- The disc joins the last reducer of a palletizing robot to whatever tool hangs below.
- Above: the reducer's turning case, with a 130 mm spigot 14 long that carries an O-ring of 2 mm cord, and twelve holes for M6 on a 144 mm circle in its 160 mm flange. A 5 mm dowel hole lies on the same circle, midway between two of them. In the middle, the head of the pinion's screw reaches 18 mm below the flange.
- Below: a tool face to ISO 9409-1-160-6-M10, 34.5 mm under that flange. It has a 100 mm pilot, six M10 on a 160 circle and a 10 mm dowel.
- The tool's dowel must keep a fixed angle to the reducer's case, and the zero position must be visible from outside. A zero plate on the wrist housing ends 2 mm above the disc's rim; at zero its 4 mm notch stands 70.3° clockwise from the tool's dowel, seen from above.
- The disc closes the reducer's oil space from below. The oil is drained here with the tool off, and nothing may stand into the tool's pilot.
- Load: 110 kg hanging, 650 N m peak about the axis.
- 1,200 a year.

Two pilots and two bolt circles have to share one axis within 34.5 mm. A disc turned from C45 does that, and steel suits threads that are loosened at each tool change.

It is 190 mm in diameter, which leaves 10 mm of metal outside the M10 threads. The standard's rim is 200 mm, so a tool that centres on the rim does not fit. The upper recess is 15 mm deep for the 14 mm spigot, so the flange seats first. A pocket in its middle, 20 mm below the flange, clears the pinion's screw by 2 mm.

The recess opens with a cone 3 mm long at 18° to the axis, which squeezes the spigot's O-ring gradually as it goes in. A 1 mm chamfer at 45° can cut it. Below the cone, 11 mm of the spigot still sit in the full bore.

The M6 and M10 threads overlap in depth, so their circles are turned 15° apart. That leaves about 13 mm between neighbouring holes.

With 10 kN in each M6 screw and a friction of 0.15, the joint holds 12 × 10 × 0.15 × 0.072 = 1.3 kN m, twice the peak.

A 5 mm pin hole in the upper face sets the angle to the case, in line with the tool's dowel. A small hole in the rim marks zero. The drain is an M10 × 1 thread through the 12.5 mm floor, deep enough for a headless plug to sit wholly inside it, clear of the pilot.

CAD program (build123d, mm):

```python
"""Turning disc. The tool face lies on z = 0 and the reducer's flange on z = 34.5; both dowels lie toward +x."""

import math
from dataclasses import dataclass
from functools import cache
from build123d import *

FLANGE_X, FLANGE_DROP = 220, 251.5
LEAD_IN = 1
PITCH = {3: 0.5, 4: 0.7, 5: 0.8, 6: 1, 8: 1.25, 10: 1.5, 12: 1.75, 16: 2, 24: 3}
RING_EDGE = 0.5
DOWEL, SMALL_DOWEL = (8, 20, 12), (5, 12, 7)  # diameter, length, pressed depth
CORD_LEAD_IN = (3, 18)  # ISO 3601-2: length and angle of the cone that leads an O-ring into its bore
WRIST_CARRIER_Z = -159
DISC_D, TOOL_PCD, TOOL_PILOT = 190, 160, 100
SYNC_X = 252
SYNC_SIDE = 88
SYNC_SHEET = 3
SYNC_MARK = 4
ON_BASE = (Align.CENTER, Align.CENTER, Align.MIN)


@dataclass(frozen=True)
class Reducer:
    """A two-stage cycloidal reducer. Its carrier's face lies on z = 0 and its case turns below."""
    carrier: float
    carrier_length: float
    bore: float
    body: float
    flange: float
    levels: tuple  # below the carrier's face: case start, flange start, flange end, spigot end
    case_bolts: tuple  # size, radius, count
    carrier_bolts: tuple
    module: float
    sun: int
    planet: int
    gear_width: float
    pins: int
    pin: float
    crankshaft: tuple  # journal, eccentric, throw
    discs: tuple  # below the carrier's face: start, thickness of each
    posts: tuple  # diameter, radius


WRIST_REDUCER = Reducer(112, 58, 30, 130, 160, (10, 36, 58, 72), (6, 72, 12), (8, 44, 8), 1, 24, 36, 10, 40, 4, (14, 20, 0.9), (24, 10), (22, 34))


def polar(radius, angle):
    return (radius * math.cos(math.radians(angle)), radius * math.sin(math.radians(angle)))


def circle_of(radius, count, start=0):
    return [polar(radius, start + 360 * k / count) for k in range(count)]


def top(z, x=0, y=0):
    return Plane((x, y, z), x_dir=(1, 0, 0), z_dir=(0, 0, 1))


def under(z, x=0, y=0):
    return Plane((x, y, z), x_dir=(1, 0, 0), z_dir=(0, 0, -1))


def front(x, y=0, z=0):
    return Plane((x, y, z), x_dir=(0, 1, 0), z_dir=(1, 0, 0))


def outline(*corners):
    """A flat face through corners (x, y) or (x, y, radius)."""
    points, turns = [Vector(*corner[:2]) for corner in corners], []
    for before, here, after, corner in zip(points[-1:] + points, points, points[1:] + points[:1], corners):
        radius = corner[2] if len(corner) > 2 else 0
        back, on = (before - here).normalized(), (after - here).normalized()
        half = math.radians(back.get_angle(on)) / 2
        crown = here + (back + on).normalized() * (radius / math.sin(half) - radius) if radius else None
        turns.append((here + back * (radius / math.tan(half)), crown, here + on * (radius / math.tan(half))))
    edges = []
    for (start, crown, end), following in zip(turns, turns[1:] + turns[:1]):
        if crown is not None:
            edges.append(Edge.make_three_point_arc(start, crown, end))
        edges.append(Edge.make_line(end, following[0]))
    face = Face(Wire(edges))
    return face if face.normal_at().Z > 0 else outline(*corners[::-1])


def turned(*profile):
    """A solid of revolution about z, through corners (radius, z) or (radius, z, fillet)."""
    return Solid.revolve(Plane.XZ * outline(*profile), 360, Axis.Z)


@dataclass
class Holes:
    """A pattern of like holes whose mouths lie in one plane."""
    plane: Plane
    spots: list
    d: float
    depth: float
    tapped: bool = False
    through: bool = False
    counterbore: tuple = ()  # diameter, depth
    fine: float = 0
    reamed: bool = False

    @property
    def pitch(self):
        return self.fine or PITCH[self.d]

    @property
    def core(self):
        return round(self.d - self.pitch, 1) if self.tapped else self.d

    @property
    def drilled(self):
        return self.depth + (3 * self.pitch if self.tapped and not self.through else 0)

    def places(self, lift=0):
        return [self.plane.location * Pos(x, y, lift) for x, y in self.spots]

    def threads(self):
        return [{"male": False, "d": self.d, "pitch": self.pitch, "from": list(a.position), "to": list(b.position)}
                for a, b in zip(self.places(), self.places(-self.depth))]

    def cutters(self):
        mouth, sunk = self.counterbore or (self.d, 0)
        profile = [(0, 0.5), (mouth / 2, 0.5)] + ([(mouth / 2, -sunk), (self.d / 2, -sunk)] if sunk else []) + [(self.d / 2, -self.depth)]
        if self.drilled > self.depth:
            profile += [(self.core / 2, -self.depth), (self.core / 2, -self.drilled)]
        hole = turned(*profile, (0, -self.drilled))
        return [place * hole for place in self.places()]


@dataclass
class Bore:
    """A stepped bore: (diameter, depth) from its mouth inward. So many of its steps are seats, each with a lead-in."""
    plane: Plane
    steps: list
    seats: int = 1
    sealed: bool = False  # an O-ring slides into its first step

    def mouth_cone(self):
        """Length and angle of the lead-in at its mouth."""
        return CORD_LEAD_IN if self.sealed else (LEAD_IN, 45)

    def cutters(self):
        mouth, (length, angle) = self.steps[0][0] / 2, self.mouth_cone()
        profile, level = [(0, 0.5), (mouth + (length + 0.5) * math.tan(math.radians(angle)), 0.5)], -length
        for k, (d, depth) in enumerate(self.steps):
            profile += [(d / 2 + RING_EDGE, level), (d / 2, level - RING_EDGE)] if 0 < k < self.seats else [(d / 2, level)]
            profile.append((d / 2, -depth))
            level = -depth
        return [self.plane * turned(*profile, (0, level))]


def machine(*features):
    """Cuts bores and hole patterns from the piece that is being built."""
    add([cutter for feature in features for cutter in feature.cutters()], mode=Mode.SUBTRACT)


def case_circle(reducer):
    _, radius, count = reducer.case_bolts
    return circle_of(radius, count, 180 / count)


def reducer_dowel(reducer):
    return SMALL_DOWEL if reducer is WRIST_REDUCER else DOWEL


def dowel_holes(plane, spots, size=DOWEL):
    return Holes(plane, spots, size[0], size[2], reamed=True)


def case_dowel(plane, reducer):
    """The hole for the dowel that sets the angle to the reducer's case."""
    return dowel_holes(plane, [(reducer.case_bolts[1], 0)], reducer_dowel(reducer))


DISC_THICK = FLANGE_DROP + WRIST_CARRIER_Z - WRIST_REDUCER.levels[2]
DISC_RECESS = Bore(top(DISC_THICK), [(WRIST_REDUCER.body, 15), (25, 20)], sealed=True)
DISC_PILOT = Bore(under(0), [(TOOL_PILOT, 7)])  # ISO 9409-1
DISC_CASE_TAPS = Holes(top(DISC_THICK), case_circle(WRIST_REDUCER), 6, 16, tapped=True)
DISC_TOOL_TAPS = Holes(under(0), circle_of(TOOL_PCD / 2, 6, 30), 10, 20, tapped=True)  # ISO 9409-1
DISC_DRAIN = Holes(under(DISC_PILOT.steps[0][1]), [(-24, 0)], 10, DISC_THICK - DISC_PILOT.steps[0][1] - DISC_RECESS.steps[0][1], tapped=True, through=True, fine=1)
DISC_DOWEL = Holes(under(0), [(TOOL_PCD / 2, 0)], 10, 12, reamed=True)  # ISO 9409-1
DISC_CASE_DOWEL = case_dowel(top(DISC_THICK), WRIST_REDUCER)
SYNC_ANGLE = math.degrees(math.atan2(-SYNC_SIDE - SYNC_SHEET / 2, SYNC_X - FLANGE_X))
DISC_ZERO_MARK = Holes(Plane(Rot(0, 0, SYNC_ANGLE) * front(DISC_D / 2, 0, DISC_THICK - 5).location), [(0, 0)], SYNC_MARK, 5)  # under the zero plate's notch


@cache
def make_turning_disc():
    with BuildPart() as disc:
        Cylinder(DISC_D / 2, DISC_THICK, align=ON_BASE)
        chamfer(disc.edges().filter_by(GeomType.CIRCLE), LEAD_IN)
        machine(DISC_RECESS, DISC_PILOT, DISC_CASE_TAPS, DISC_TOOL_TAPS, DISC_DOWEL, DISC_DRAIN, DISC_CASE_DOWEL, DISC_ZERO_MARK)
    return disc.part


result = make_turning_disc()
```
